- Roof and instrument table of a solar field rover.
- Datum: centre of the top face; +y is forward.
- Solar panels: two of 442 x 880 mm centred at x = ±224, y = 95 mm; one of 670 x 160 mm at y = -445 mm. Each has M4 screws 8 mm in from its edges, one at each corner of the large ones and four along each long edge of the narrow one, and a 22 mm square lead box below, at (±224, -310) and (0, -460).
- Beacon and antenna, up to 82 mm across: at (±412, -462), each with an 11.7 mm bush between two M4 studs 44 mm apart.
- Stiffeners touch the underside: along x = ±269.5, across y = 0 and ±487.5, and outward to x = ±465 at y = ±260 mm.
- Safety edge: 900 x 24 mm, on an upright front face, its middle 16 mm below the top. Along that middle it has five 4 mm rivets, 200 mm apart and centred on x = 0, and a lead at x = -271.5 mm.
- Load: 20 kg of instruments and a 200 N push.
- Rain, sun, mud. One a year.

The three panels and the lamps set the plan. Laid out with 20 mm between the large panels and the narrow one, they need a flat top from y = -525 to 535 mm. A pan of 940 x 1,080 mm holds them just inside its bends.

It is 2 mm 5052, laser cut and folded down on all four sides. The 28 mm skirts stiffen the free edges, shed water past the body and give the safety edge its upright face. The corners meet with a small gap and are welded shut.

The stiffeners carry the load and are stitched to the sheet by welds. In the largest bay a 200 N push dips the sheet by roughly 5 mm, without counting the panels.

Holes are cut flat: 4.5 mm for panel screws and lamp studs, 24 mm windows for the lead boxes, 12 mm for the lamps' bushes, 6.6 mm for the rack's bolts. The front skirt has five rivet holes and a 6 mm hole for the safety edge's lead.

The panels cover nearly the whole top, so without holes of their own nothing would hold the instruments. Four 6.6 mm holes at (±455, ±230) mm, in the bare strips beside the large panels, take a rack that bridges the panels on M6 bolts. The strips are flat for 21 mm between panel and bend, which leaves room for 12 mm washers. Each hole is 30 mm from the middle of an outward stiffener: near enough for the stiffener to carry the rack, and far enough for a nut below.

CAD program (FreeCAD, mm):

```python
"""Deck. A shallow pan whose four edges are turned down and meet corner to corner."""

import math

import FreeCAD as App
import Part
from FreeCAD import Vector

TUBE = 25
FRAME_W = 560
SKIN, BEND_R = 2, 2
WALL_X = FRAME_W / 2 + SKIN
SMALL_RIVET_HOLE = 4.1
DECK_W, DECK_L, DECK_Z, DECK_EDGE, CORNER_GAP = 940, 1080, 530, 28, 0.3
BEAM_X = WALL_X - TUBE / 2
SOLAR_W = 442
SOLAR_L = 880
SOLAR_X = 224
SOLAR_Y = 95
STRIP_W = 670
STRIP_L = 160
STRIP_Y = -445
SOLAR_SCREW_IN = 8
SOLAR_SCREWS = [(s * SOLAR_X + a * (SOLAR_W / 2 - SOLAR_SCREW_IN), SOLAR_Y + b * (SOLAR_L / 2 - SOLAR_SCREW_IN)) for s in (-1, 1) for a in (-1, 1)
                for b in (-1, 1)]
STRIP_SCREWS = 4  # along each long edge
SOLAR_SCREWS += [((k / (STRIP_SCREWS - 1) - 0.5) * (STRIP_W - 2 * SOLAR_SCREW_IN), STRIP_Y + b * (STRIP_L / 2 - SOLAR_SCREW_IN)) for k in range(STRIP_SCREWS)
                 for b in (-1, 1)]
OUTLET = 22
SOLAR_OUTLET_Y = -310
STRIP_OUTLET_Y = -460
LAMP_X, LAMP_Y, LAMP_STUD_X, LAMP_HOLE = 412, -462, 22, 12  # beacon on the left, dome on the right
RACK_X, RACK_Y, RACK_HOLE = 455, 230, 6.6  # M6, in the bare strips beside the large panels
EDGE_Z = DECK_Z - 16
EDGE_RIVETS_X, EDGE_LEAD_X, EDGE_LEAD_HOLE = range(-400, 401, 200), BEAM_X + 2, 6  # as seen from the front, where the deck's x runs to the left


def barrel(d, z0, z1, at=((0, 0),)):
    """Upright cylinders from z0 to z1."""
    return [Part.makeCylinder(d / 2, abs(z1 - z0), Vector(x, y, min(z0, z1))) for x, y in at]


def block(w, l, z0, z1, at=((0, 0),), r=0):
    """Upright blocks of w x l from z0 to z1, with corners of radius r."""
    blocks = []
    for x, y in at:
        b = Part.makeBox(w, l, abs(z1 - z0), Vector(x - w / 2, y - l / 2, min(z0, z1)))
        if r:
            b = b.makeFillet(r, [e for e in b.Edges if e.BoundBox.ZLength > 1])
        blocks.append(b)
    return blocks


def channel(width, depth, t, r, length):
    """A folded U along y: its web's outer face lies on z = 0, its flanges hang down."""
    w, R = width / 2, r + t
    c = w - R  # the bends' centres are at x = -c and c, z = -R

    def line(x0, z0, x1, z1):
        return Part.LineSegment(Vector(x0, -length / 2, z0), Vector(x1, -length / 2, z1)).toShape()

    def bend(s, radius):
        k = radius * math.sqrt(0.5)
        return Part.Arc(Vector(s * (c + radius), -length / 2, -R),
                        Vector(s * (c + k), -length / 2, k - R),
                        Vector(s * c, -length / 2, radius - R)).toShape()

    edges = [
        line(-w, -depth, -w, -R),
        bend(-1, R),
        line(-c, 0, c, 0),
        bend(1, R),
        line(w, -R, w, -depth),
        line(w, -depth, w - t, -depth),
        line(w - t, -depth, w - t, -R),
        bend(1, r),
        line(c, -t, -c, -t),
        bend(-1, r),
        line(-w + t, -R, -w + t, -depth),
        line(-w + t, -depth, -w, -depth),
    ]
    return Part.Face(Part.Wire(edges)).extrude(Vector(0, length, 0))


fold, inside = SKIN + BEND_R, SKIN + CORNER_GAP  # the corners are then welded shut and dressed round, and the cut edges deburred
deck = channel(DECK_W, DECK_EDGE, SKIN, BEND_R, DECK_L - 2 * fold)
ends = channel(DECK_L, DECK_EDGE, SKIN, BEND_R, DECK_W - 2 * fold).rotated(Vector(0, 0, 0), Vector(0, 0, 1), 90)
deck = deck.fuse(ends).removeSplitter()
edges = block(SKIN, DECK_L - 2 * inside, -DECK_EDGE, -fold, [(s * (DECK_W - SKIN) / 2, 0) for s in (-1, 1)])
edges += block(DECK_W - 2 * inside, SKIN, -DECK_EDGE, -fold, [(0, s * (DECK_L - SKIN) / 2) for s in (-1, 1)])
deck = deck.multiFuse(edges).removeSplitter()

holes = barrel(4.5, -SKIN, 0, SOLAR_SCREWS + [(s * LAMP_X + k * LAMP_STUD_X, LAMP_Y) for s in (-1, 1) for k in (-1, 1)])
holes += barrel(LAMP_HOLE, -SKIN, 0, [(s * LAMP_X, LAMP_Y) for s in (-1, 1)])
holes += barrel(RACK_HOLE, -SKIN, 0, [(a * RACK_X, b * RACK_Y) for a in (-1, 1) for b in (-1, 1)])  # for the instruments' rack
holes += block(OUTLET + 2, OUTLET + 2, -SKIN, 0, [(-SOLAR_X, SOLAR_OUTLET_Y), (SOLAR_X, SOLAR_OUTLET_Y), (0, STRIP_OUTLET_Y)], r=3)
for d, places in ((SMALL_RIVET_HOLE, EDGE_RIVETS_X), (EDGE_LEAD_HOLE, [EDGE_LEAD_X])):  # for the safety edge
    holes += [Part.makeCylinder(d / 2, SKIN, Vector(-x, DECK_L / 2, EDGE_Z - DECK_Z), Vector(0, -1, 0)) for x in places]

result = deck.cut(holes).removeSplitter()
Part.show(result)
```
